Every newton of an electric cylinder's thrust enters its housing here. Datum: the rear face; z runs forward.

- Bearings: two, 32 mm outside, 20 mm long together, at z 14 to 34, fitted from the rear. Only their outer rings, 25.5 mm inside, may touch the block.
- A gland, M36 × 1.5, clamps them from behind. Its thread lies at z −4.5 to 5.5 and its plain 33 mm nose at 6 to 12; it must be locked.
- An 18 mm collar turns at z 34 to 38.
- Motor adapter behind: bore 50 H7, 8 mm deep. Barrel at z 32: bore 50 H7.
- Four M6 screws pass through on a 48 mm square; a 3 × 10 mm dowel clocks each joint.
- A polyurethane stop ring, 19 × 27.8 mm, stands forward from z 38.
- The barrel breathes here through an M6 filter on top.
- Load: 5 kN either way. Quantity: 1,200 a year.

Screw, motor and barrel line up only if the bearing seat and both spigots are concentric, so all are turned in one chucking, with the gland's thread. Square 6061-T6 bar, 62 mm across, leaves little to cut outside.

The rear spigot is 50 h7 and masked during anodising, because it centres the motor. Pulling loads the shoulder in front of the bearings. It is relieved to 27 mm, so it touches only the outer ring; 5 kN there gives about 25 MPa. A 19 mm bore then clears the collar by 0.5 mm all round.

The gland's thread runs out into a 36.5 mm relief, so it is full to its end. An M6 set screw at z 9 meets the gland's plain nose and spares the thread. The stop ring is squeezed into a 27 mm seat, undercut by 15°, which keeps it off the screw. A 3 mm drilling, 21 mm above the axis, leads air to the filter.

The model, in CadQuery:

```python
"""Bearing block."""

from math import radians, tan
import cadquery as cq

SIDE, SIDE_R = 62, 4.5
EDGE = 0.5  # edge break and lead-in
SEAM = 0.3  # small edge break
BORE = 50  # H7 in barrel and adapter
SPIGOT_D = BORE - 0.04
TIE_SQUARE = 48
TIE_CLEAR = 6.6
DOWEL_D = 3
DOWEL_L = 10
DOWEL_PRESS = 2.98
ADAPTER_DOWEL, BARREL_DOWEL = (26, 14), (26, -14)  # they clock the block's joints with the adapter and the barrel
DOWEL_HOLE, DOWEL_DRILL = DOWEL_L / 2 + 1, DOWEL_D - 0.2
PITCH = {4: 0.7, 5: 0.8, 6: 1}
POINT = 140  # carbide drills
BLOCK_L, LOCK_Z, BREATHER_Z = 32, 9, 27.5
BLOCK_REAR, BLOCK_FRONT = 5, 8  # spigots
REGISTER_D = BORE - 0.01
BEARING_D = 32
BEARING_W = 10
BEARING_Z = 14
SEAT_START, SEAT_END = BEARING_Z - 1, BEARING_Z + 2 * BEARING_W
RELIEF_D, RELIEF_L, WALL_BORE = 27, 1, 19  # the shoulder bears on the outer ring only
GLAND_THREAD, GLAND_TAPPED, GLAND_RELIEF_D = 36, 10, 36.5  # the thread is full to its end, and runs out into a relief
VENT_D, VENT_Y, BREATHER_THREAD = 3, 21, 8
BUMPER_SEAT_D, BUMPER_SEAT, BUMPER_UNDERCUT = 27, 2, 15  # the undercut seat keeps the greasy rear bumper off the screw


def round_piece(points):
    """A round piece about the z axis: (diameter, z) points."""
    return (
        cq.Workplane("XZ")
        .polyline([(d / 2, z) for d, z in points])
        .close()
        .revolve(360, (0, 0, 0), (0, 1, 0))
    )


def cone(d):
    """Length of a drill's point."""
    return d / 2 / tan(radians(POINT / 2))


def core_depth(d, depth):
    """A blind thread is drilled three pitches deeper."""
    return depth + 3 * PITCH[d]


def hole(place, steps, lead=SEAM):
    """A stepped hole that runs from its mouth against the normal of its place: (diameter, depth) steps."""
    points, top = [(0, 0), (steps[0][0] + 2 * lead, 0)], lead
    for d, depth in steps:
        points += [(d, -top), (d, -depth)]
        top = depth
    tool = round_piece(points + [(0, -top - cone(d))])
    return cq.Workplane(obj=tool.val().moved(cq.Location(place)))


def tapped(place, d, depth):
    return hole(place, [(d, depth), (d - PITCH[d], core_depth(d, depth))])


def dowel_seat(place):
    return hole(place, [(DOWEL_PRESS, DOWEL_HOLE), (DOWEL_DRILL, DOWEL_HOLE + 1)])


def seat_floor(mouth):
    """Diameter at the floor of a bumper's undercut seat."""
    return mouth + 2 * (BUMPER_SEAT - SEAM) * tan(radians(BUMPER_UNDERCUT))


rear, front = -BLOCK_REAR, BLOCK_L + BLOCK_FRONT
relief, bumper = rear + GLAND_TAPPED, BUMPER_SEAT_D

block = (
    cq.Workplane("XY")
    .rect(SIDE, SIDE)
    .extrude(BLOCK_L)
    .edges("|Z")
    .fillet(SIDE_R)
    .faces("<Z or >Z")
    .edges()
    .chamfer(SEAM)
    .faces(">Z")
    .workplane(origin=(0, 0, BLOCK_L))
    .rect(TIE_SQUARE, TIE_SQUARE, forConstruction=True)
    .vertices()
    .hole(TIE_CLEAR)
)

spigots = round_piece([
    (0, rear), (REGISTER_D - 2 * EDGE, rear), (REGISTER_D, rear + EDGE), (REGISTER_D, 0), (SPIGOT_D, 0),
    (SPIGOT_D, front - EDGE), (SPIGOT_D - 2 * EDGE, front), (0, front)])
bore = round_piece([
    (0, rear), (GLAND_THREAD + 2 * SEAM, rear), (GLAND_THREAD, rear + SEAM), (GLAND_THREAD, relief), (GLAND_RELIEF_D, relief),
    (GLAND_RELIEF_D, SEAT_START), (BEARING_D + 2 * EDGE, SEAT_START), (BEARING_D, SEAT_START + EDGE), (BEARING_D, SEAT_END),
    (RELIEF_D, SEAT_END), (RELIEF_D, SEAT_END + RELIEF_L), (WALL_BORE, SEAT_END + RELIEF_L), (WALL_BORE, front - BUMPER_SEAT),
    (seat_floor(bumper), front - BUMPER_SEAT), (bumper, front - SEAM), (bumper + 2 * SEAM, front), (0, front)])
block = block.union(spigots).cut(bore)

adapter_dowel = cq.Plane((*ADAPTER_DOWEL, 0), (1, 0, 0), (0, 0, -1))
barrel_dowel = cq.Plane((*BARREL_DOWEL, BLOCK_L), (1, 0, 0), (0, 0, 1))
lock = cq.Plane((-SIDE / 2, 0, LOCK_Z), (0, 0, 1), (-1, 0, 0))
breather = cq.Plane((0, SIDE / 2, BREATHER_Z), (0, 0, 1), (0, 1, 0))
vent = cq.Plane((0, VENT_Y, front), (1, 0, 0), (0, 0, 1))

block = (
    block
    .cut(dowel_seat(adapter_dowel))
    .cut(dowel_seat(barrel_dowel))
    .cut(hole(lock, [(6, (SIDE - BEARING_D) / 2)], lead=EDGE))  # M6 set screw that locks the gland
    .cut(tapped(breather, 6, BREATHER_THREAD))
    .cut(hole(vent, [(VENT_D, front - BREATHER_Z)]))  # air way from the barrel to the breather
)

result = block
```
